In a robot's hollow wrist, the drive to the tool turns a right angle round a passage for hoses. This part is the driving gear and its shaft. Datum: the point where both axes cross; heights run along this part's axis.

- Mating gear: 22 straight bevel teeth, module 4, equal ratio, 88 mm pitch diameter.
- That gear's sleeve, 55 mm outside, surrounds the hoses. It reaches under this part's rim and ends 27.3 mm from this part's axis, in a seal of 63 mm outside. It must turn freely.
- Housing: its floor lies under this part at 33.5 mm, and steps up under the teeth to 35 mm from 81 mm diameter and to 38 mm from 88 mm.
- Two taper roller bearings, 25 mm bore, with their shims, between 48 and 85 mm.
- A driving ring with a 19 mm square bore, pressed on from 85 to 100 mm and held by an M8 screw.
- Peak torque 175 N m, both ways; 571 deg/s.
- Little backlash: it shows directly at the tool. 300 a year.

Gear and shaft are one piece of 16MnCr5, so no joint between them can add play. It is turned, then the bevel teeth are cut and hardened.

The hose passage shapes the gear. The sleeve reaches 27.5 mm above the crossing point, and its seal 31.5 mm. The housing's floor covers them up to 33.5 mm, so the gear's underside stays at 34.5 mm, 1 mm clear. Only the outer part of the tooth cone is left, so the teeth are 15.6 mm long on the pitch cone and about 9 mm at their tips. They sit on a disc of 91 mm, where the large radius keeps their force down. Module 4 makes up for the short length.

Above the disc, a 32 mm shoulder meets the first bearing's shim at 48 mm. The 25 mm journal runs on to the top, and four flats from 84.3 mm form the 19 mm square. At 175 N m the square sees about 125 MPa in torsion. The shaft ends 0.5 mm below the ring's face, so the end screw clamps the ring. Three 6.6 mm holes in the disc are for tooling.

CAD program (build123d, mm):

```python
"""Mitre shaft."""

import math
from typing import NamedTuple
from build123d import *

BACKLASH, LEAST_BACKLASH = 0.04, 0.07  # off each gear's teeth: a share of the module, and in mm
PITCH = {3: 0.5, 4: 0.7, 5: 0.8, 6: 1, 8: 1.25, 10: 1.5, 12: 1.75, 16: 2}
TAP_DRILL = {3: 2.5, 4: 3.3, 5: 4.2, 6: 5, 8: 6.8, 10: 8.5, 12: 10.2, 16: 14}
CLEARANCE = {3: 3.4, 4: 4.5, 5: 5.5, 6: 6.6, 8: 9, 10: 11, 12: 13.5, 16: 17.5}
HEAD = {3: 5.5, 4: 7, 5: 8.5, 6: 10, 8: 13, 10: 16, 12: 18, 16: 24}  # ISO 4762
DRILL_POINT = 140


class Gear(NamedTuple):
    module: float
    teeth: int
    face: float

    @property
    def tip_d(self):
        return self.module * (self.teeth + 2)

    @property
    def backlash(self):
        return max(BACKLASH * self.module, LEAST_BACKLASH)


MITRE, MITRE_TOE, MITRE_D = Gear(4, 22, 10), 34.5, 91
MITRE_R = MITRE.module * MITRE.teeth / 2
MITRE_TIP, MITRE_ROOT, MITRE_FLANK = 0.9, 1.18, 0.8  # in modules: addendum, dedendum, depth of the involute
MITRE_BACKLASH = 0.03  # of the pair, 2.3 arcmin at the tool; a gear maker laps the hardened pair together, which is left out
SHAFT_Z = 107
BODY_TOP = 48
RING_6_Z, MITRE_SQUARE = 85, 19  # the hypoid ring of axis 6 is pressed on four ground flats of the mitre shaft


class Taper(NamedTuple):
    """A taper roller bearing to ISO 355."""
    bore: float
    outside: float
    width: float
    front: float  # from the outer ring's back to the inner ring's small face
    cup: float  # the outer ring's width
    track: float  # its least radius
    angle: float


B32005 = Taper(25, 47, 15, 0, 11.5, 18.7, 16)


def plane(origin, normal, x_dir=None):
    return Plane(origin, x_dir=x_dir or ((0, 1, 0) if abs(normal[0]) == 1 else (1, 0, 0)), z_dir=normal)


def level(z, way=1, x=0, y=0):
    return plane((x, y, z), (0, 0, way))


def moved(on, x=0, y=0, z=0, turn=0, flip=False):
    """The plane shifted in its own axes, then turned about its normal or turned over."""
    return Plane(on.location * Pos(x, y, z) * Rot(0, 0, turn) * Rot(180 * flip, 0, 0))


def polar(r, angle):
    return r * math.cos(math.radians(angle)), r * math.sin(math.radians(angle))


def circle_of(count, d, first=0):
    return [polar(d / 2, first + 360 * k / count) for k in range(count)]


def outline(corners):
    """A face through corners (x, y) or (x, y, radius)."""
    with BuildSketch() as sketch:
        Polygon(*[c[:2] for c in corners], align=None)
        for x, y, radius in (c for c in corners if len(c) == 3):
            fillet(sketch.vertices().sort_by_distance((x, y, 0))[0], radius)
    return sketch.sketch


def oblong(x0, x1, y0, y1, radius=0):
    return [(x, y, radius) if radius else (x, y) for x, y in ((x0, y0), (x1, y0), (x1, y1), (x0, y1))]


def prism(on, corners, start, end, mode=Mode.ADD, taper=0):
    """The outline extruded between two heights above the plane."""
    extrude(on.offset(start) * outline(corners), abs(end - start), dir=on.z_dir * math.copysign(1, end - start), taper=taper, mode=mode)


def lathe(on, profile, mode=Mode.ADD, arc=360):
    """The half section (radius, height) revolved about the plane's normal."""
    revolve(Plane(on.origin, x_dir=on.x_dir, z_dir=-on.y_dir) * outline(profile), Axis(on.origin, on.z_dir), arc, mode=mode)


class Holes(NamedTuple):
    """Like holes that go in against the plane's normal. kind: clear, tap or ream. head: a counterbore's diameter and depth, or a countersink's diameter."""
    on: Plane
    points: list
    d: float
    depth: float
    kind: str = "clear"
    through: bool = True
    head: tuple = ()
    way: float = 0  # how deep the drill goes, if not by the usual run-out: a grease way goes on behind its thread
    fine: float = 0  # the pitch of a fine thread

    @property
    def pitch(self):
        return self.fine or PITCH.get(self.d, 0.5)

    @property
    def drill(self):
        return {"clear": self.d, "tap": self.d - self.fine if self.fine else TAP_DRILL.get(self.d), "ream": round(self.d) - (0.2 if self.d < 13 else 0.5)}[self.kind]

    @property
    def drill_depth(self):
        return self.way or self.depth + (0 if self.through else {"clear": 0, "tap": 3 * self.pitch, "ream": 1.5}[self.kind])

    @property
    def point(self):
        return self.drill / 2 / math.tan(math.radians(DRILL_POINT / 2))

    def solids(self):
        r, sunk = self.d / 2, self.head[1] if len(self.head) == 2 else 0
        top = [(self.head[0] / 2, 0), (self.head[0] / 2, -sunk), (r, -sunk)] if sunk else [(self.head[0] / 2, 0), (r, r - self.head[0] / 2)] if self.head else [(r, 0)]
        pilot = [(self.drill / 2, -self.depth), (self.drill / 2, -self.drill_depth)] if self.drill_depth > self.depth else []
        with BuildPart() as hole:
            lathe(Plane.XY, [(0, 0), *top, (r, -self.depth), *pilot, (0, -self.drill_depth - (0 if self.through else self.point))])
        return [self.on.location * Pos(*p) * hole.part for p in self.points]


def tapped(on, points, size, depth, through=False):
    return Holes(on, points, size, depth, "tap", through)


def cleared(on, points, size, depth, sunk=0):
    return Holes(on, points, CLEARANCE[size], depth, head=(HEAD[size] + (0.5 if size < 5 else 1), sunk) if sunk else ())


def machine(cuts):
    for cut in cuts.values():
        add(cut.solids(), mode=Mode.SUBTRACT)


def mirrored(points):
    """The same holes, as seen from the other side."""
    return [(x, -y) for x, y in points]


TIP_CONE = math.tan(math.radians(45) + math.atan(MITRE_TIP * MITRE.module / (MITRE_R * math.sqrt(2))))  # radius by height
MITRE_FACE = [(MITRE_TOE * TIP_CONE, MITRE_TOE), (MITRE_D / 2, MITRE_D / 2 / TIP_CONE)]
PINION_5_HEAD = 12.2
PINION_6_HEAD = 8.7
RING_GAP = 0.3
RING_6_TOP, RING_5_TOP = (SHAFT_Z - head - RING_GAP for head in (PINION_6_HEAD, PINION_5_HEAD))
RING_6_HUB = RING_6_TOP + 2
MITRE_SHAFT_TOP, MITRE_FLATS_FROM, MITRE_JOURNAL = RING_6_HUB - 0.5, RING_6_Z - 0.7, B32005.bore - 0.01
MITRE_SHAFT_OUTSIDE = [*MITRE_FACE, (MITRE_D / 2, BODY_TOP - 1), (16, BODY_TOP - 1), (16, BODY_TOP), (MITRE_JOURNAL / 2, BODY_TOP), (MITRE_JOURNAL / 2, MITRE_SHAFT_TOP - 0.5), (MITRE_JOURNAL / 2 - 0.5, MITRE_SHAFT_TOP)]
MITRE_SHAFT_CUTS = {"end thread": tapped(level(MITRE_SHAFT_TOP), [(0, 0)], 8, 16), "tooling holes": cleared(level(MITRE_TOE, -1), circle_of(3, 43), 6, BODY_TOP - MITRE_TOE)}


def mitre_gap():
    """Half a tooth gap on the back cone: the involute as (height over the pitch cone, half width), and the depth of the round root."""
    teeth = MITRE.teeth * math.sqrt(2)
    r, angle = MITRE.module * teeth / 2, math.radians(20)
    points = []
    for k in range(6):
        radius = r + MITRE.module * (-MITRE_FLANK + (MITRE_FLANK + 1.2) * k / 5)
        pressure = math.acos(r * math.cos(angle) / radius)
        half = (math.pi * MITRE.module + MITRE_BACKLASH) / 4 / r + math.tan(pressure) - pressure - math.tan(angle) + angle
        points.append((radius * math.cos(half) - r, radius * math.sin(half)))
    return points, -MITRE_ROOT * MITRE.module


def cut_mitre_teeth():
    """Straight bevel teeth whose cone has its apex at the origin; a gap lies toward +x."""
    side, root = mitre_gap()
    with BuildSketch() as gap:
        with BuildLine():
            Spline(*side)
            Spline(*mirrored(side))
            ThreePointArc(side[0], (root, 0), mirrored(side)[0])
            Line(side[-1], mirrored(side)[-1])
        make_face()
    sections = [Plane((MITRE_R * f, 0, MITRE_R * f), x_dir=(1, 0, -1), z_dir=(1, 0, 1)) * gap.sketch.face().transform_geometry(Matrix([[f, 0, 0, 0], [0, f, 0, 0], [0, 0, f, 0], [0, 0, 0, 1]])) for f in (0.7, 1.2)]
    cutter = Solid.make_loft([s.outer_wire() for s in sections], ruled=True)
    add([cutter.rotate(Axis.Z, 360 * k / MITRE.teeth) for k in range(MITRE.teeth)], mode=Mode.SUBTRACT)


with BuildPart() as gear:
    lathe(Plane.XY, [(0, MITRE_TOE), *MITRE_SHAFT_OUTSIDE, (0, MITRE_SHAFT_TOP)])
    machine(MITRE_SHAFT_CUTS)
    for turn in range(0, 360, 90):
        prism(moved(Plane.XY, turn=turn), oblong(MITRE_SQUARE / 2, MITRE_SQUARE, -MITRE_SQUARE, MITRE_SQUARE), MITRE_FLATS_FROM, MITRE_SHAFT_TOP, Mode.SUBTRACT)
    cut_mitre_teeth()

result = gear.part
```
